Three belts carry the sliding glass front of a clean bench. Each is attached by a pair of equal fittings, one on either side of the glass. Design the fitting.

- Datum: the top edge of the glass, on the belt's centreline.
- The glass is 5 mm thick. Two M6 bolts pass through it, 20 mm to each side and 22 mm below the datum. Rubber pads keep the fittings off it.
- The belt is webbing, 25 mm wide and 1 mm thick. Its sewn eye is hitched through both fittings, so two layers pass through each. It must not rub on the glass.
- If the glass jams, the motor's 10 N·m on a 28 mm winding radius pulls with 357 N. One belt may take it all.
- With the glass fully raised, there are 75 mm free above the datum.
- Rooms are at 15 to 35 °C, and 70% ethanol is used for cleaning.
- The maker is a sheet-metal shop and needs 2,400 fittings a year.

The plate links a belt above the glass to two bolts below its edge, all in one plane. It can therefore stay flat: 2 mm DC01, laser-cut without a fold and zinc-plated against damp cleaning.

It is 70 mm wide and 68 mm high, with 28 mm standing above the glass. The belt's slot begins 14 mm above the edge, so the webbing never touches the glass. The plate also stays far below the 75 mm limit.

The slot is 30 × 4 mm with round ends. Its straight part is 26 mm long, so the 25 mm belt lies flat, and two layers pass with 2 mm to spare.

The strip above the slot is the weakest place. It is 10 mm high and spans 30 mm. If one plate takes the whole 357 N, the moment is 357 / 2 × (15 − 6.25) = 1,560 N·mm. Divided by 2 × 10² / 6 = 33.3 mm³, less 3% for the rounded edges, that is 48 MPa, well within this steel.

The bolt holes are 6.6 mm, and 4 mm corner radii spare the fitter's hands.

The webbing bears on the edges of the slot and on the plate's top edge under load. Left sharp from the laser, they could cut it through, and the glass hangs on it. The slot and the whole outline are therefore rounded to a radius of 0.5 mm on both faces, ahead of plating. The drawing must give this radius as a minimum.

The model, in FreeCAD:

```python
"""Belt clamp."""

import FreeCAD as App
import Part
from FreeCAD import Vector

PLATE = 2
EDGE_R = 0.5                               # least radius that the webbing bears on
BELT_W = 25
BOLT_PITCH = 40
BOLT_DROP = 22
SIDES = (1, -1)
HANGER_HOLES = [(s * BOLT_PITCH / 2, -BOLT_DROP) for s in SIDES]


def slab(width, height, thick, r, holes, d, centre):
    """A flat rectangular piece on z = 0."""
    corner = Vector(centre[0] - width / 2, centre[1] - height / 2, 0)
    flat = Part.makeBox(width, height, thick, corner)
    upright = [e for e in flat.Edges if e.BoundBox.ZLength > thick / 2]
    flat = flat.makeFillet(r, upright)
    return flat.cut([Part.makeCylinder(d / 2, thick, Vector(x, y, 0)) for x, y in holes])


def slot(length, width, thick, centre):
    """A round-ended slot on z = 0, its length taken between the end centres."""
    x, y = centre
    a, r = length / 2, width / 2
    outline = Part.Wire([
        Part.LineSegment(Vector(x - a, y - r, 0), Vector(x + a, y - r, 0)).toShape(),
        Part.Arc(Vector(x + a, y - r, 0), Vector(x + a + r, y, 0), Vector(x + a, y + r, 0)).toShape(),
        Part.LineSegment(Vector(x + a, y + r, 0), Vector(x - a, y + r, 0)).toShape(),
        Part.Arc(Vector(x - a, y + r, 0), Vector(x - a - r, y, 0), Vector(x - a, y - r, 0)).toShape(),
    ])
    return Part.Face(outline).extrude(Vector(0, 0, thick))


plate = slab(70, 68, PLATE, 4, holes=HANGER_HOLES, d=6.6, centre=(0, -6))
plate = plate.cut(slot(BELT_W + 1, 4, PLATE, centre=(0, 16)))

# Round the slot and the outline on both faces; the bolt holes, whose edges are full circles, stay plain
rims = [e for e in plate.Edges if e.BoundBox.ZLength < PLATE / 2 and len(e.Vertexes) > 1]
plate = plate.makeFillet(EDGE_R, rims)

result = plate
Part.show(result)
```
